- Moves a fire nozzle's spray sleeve 25 mm through a push rod.
- Datum: the drive wheel's mid-plane, z = 0, positive toward the rod.
- Ball bearings 12 x 28 x 8 mm: z = −15 to −7 and +9 to +17. The wheel's hub, bore 12 mm with a 3 x 3 x 12 mm key, fills the space between.
- A seal collar sits against the rear bearing at z = −15. It has an 8 mm socket, 5 mm deep, and is held by a central M4 screw.
- Push rod: female Tr10 x 2 thread, 43 mm deep; its mouth travels from z = 22 to 47.
- Force: 1,100 N in use, 1,500 N against the end stops, with 1.4 N m of torque.
- Speed 75 rpm, greased. Volume: 300 a year.

One shaft has to locate the bearings, carry the wheel and push the rod. It is turned and threaded from 303 bar, which cuts cleanly and doesn't rust if damp gets in.

A 15.5 mm shoulder at z = 17 stops the front bearing. The 12 mm seat ends 0.5 mm inside the rear bearing, so the M4 screw clamps collar, bearings and hub as one stack against the shoulder. A 7.94 mm pilot centres the collar. The keyseat lies under the wheel.

The Tr10 x 2 thread runs from z = 23 to 62, 3 mm short of the bottom of the rod's hole. With the rod fully forward about 13.7 mm still engages, nearly seven turns, and 1,500 N presses the flanks with about 8 MPa. The weakest section is the 7.4 mm thread relief: 1,500/43 = 35 MPa, to which the torque adds 18 MPa of shear.

CAD program (CadQuery, mm):

```python
"""Lead screw. The wheel's mid-plane, z = 0 in the brief, lies at z = 194 here; +z points toward the rod in both."""

import math
import cadquery as cq

COARSE = {3: 0.5, 4: 0.7, 5: 0.8, 6: 1, 8: 1.25, 10: 1.5, 12: 1.75}
PILOT_PLAY = 0.03  # a side, on diameters that centre a piece
KEY_W = 3
KEY_L = 12
KEY_DEPTH = 1.8
SMALL_WORM_Z = 194
GEAR_CASE_Z = 177
BEARING_BORE = 12
BEARING_W = 8
COVER_SPIGOT_L = 2  # centres the cover in the bearings' bore
REAR_BEARING_Z, FRONT_BEARING_Z = GEAR_CASE_Z + COVER_SPIGOT_L, 2 * SMALL_WORM_Z - GEAR_CASE_Z - BEARING_W
LEAD_THREAD, LEAD_END = (10, 2), 256  # Tr10 x 2


def spin(points, start=0):
    """Revolves a half section of (radius, z) points about the z axis."""
    return cq.Workplane("XZ", origin=(0, 0, start)).polyline(points).close().revolve(360, (0, 0), (0, 1))


def cored(points):
    """Closes a contour to the axis."""
    return [(0, points[0][1]), *points, (0, points[-1][1])]


def drilled(d, start, depth, tip=140):
    """A blind hole that ends in the drill's point."""
    return spin([(0, 0), (d / 2, 0), (d / 2, depth), (0, depth + d / 2 / math.tan(math.radians(tip / 2)))], start)


def tapped(d, start, depth):
    """A blind thread, drilled three pitches deeper."""
    pitch = COARSE[d]
    thread = cq.Workplane("XY", origin=(0, 0, start)).circle(d / 2).extrude(depth)
    return drilled(d - pitch, start, depth + 3 * pitch).union(thread)


COLLAR_SOCKET = (8, 5)
LEAD_SHOULDER = FRONT_BEARING_Z + BEARING_W
LEAD_PILOT_R, LEAD_START, LEAD_TAPPED = COLLAR_SOCKET[0] / 2 - PILOT_PLAY, REAR_BEARING_Z - COLLAR_SOCKET[1] + 0.5, 9.7
LEAD_RELIEF = [(3.7, LEAD_SHOULDER + 2), (3.7, LEAD_SHOULDER + 6)]
LEAD_OUTSIDE = [(LEAD_PILOT_R - 0.4, LEAD_START), (LEAD_PILOT_R, LEAD_START + 0.4), (LEAD_PILOT_R, REAR_BEARING_Z + 0.5), (BEARING_BORE / 2 - 0.5, REAR_BEARING_Z + 0.5),
                (BEARING_BORE / 2, REAR_BEARING_Z + 1.3), (BEARING_BORE / 2, LEAD_SHOULDER), (7.75, LEAD_SHOULDER), (7.75, LEAD_SHOULDER + 2),
                *LEAD_RELIEF, (LEAD_THREAD[0] / 2, LEAD_SHOULDER + 6), (LEAD_THREAD[0] / 2, LEAD_END - 1.3), (3.7, LEAD_END)]

keyseat = cq.Plane(origin=(BEARING_BORE / 2 - KEY_DEPTH, 0, SMALL_WORM_Z), xDir=(0, 0, 1), normal=(1, 0, 0))

result = (
    spin(cored(LEAD_OUTSIDE))
    .cut(cq.Workplane(keyseat).slot2D(KEY_L, KEY_W).extrude(3))
    .cut(tapped(4, LEAD_START, LEAD_TAPPED))
)
```
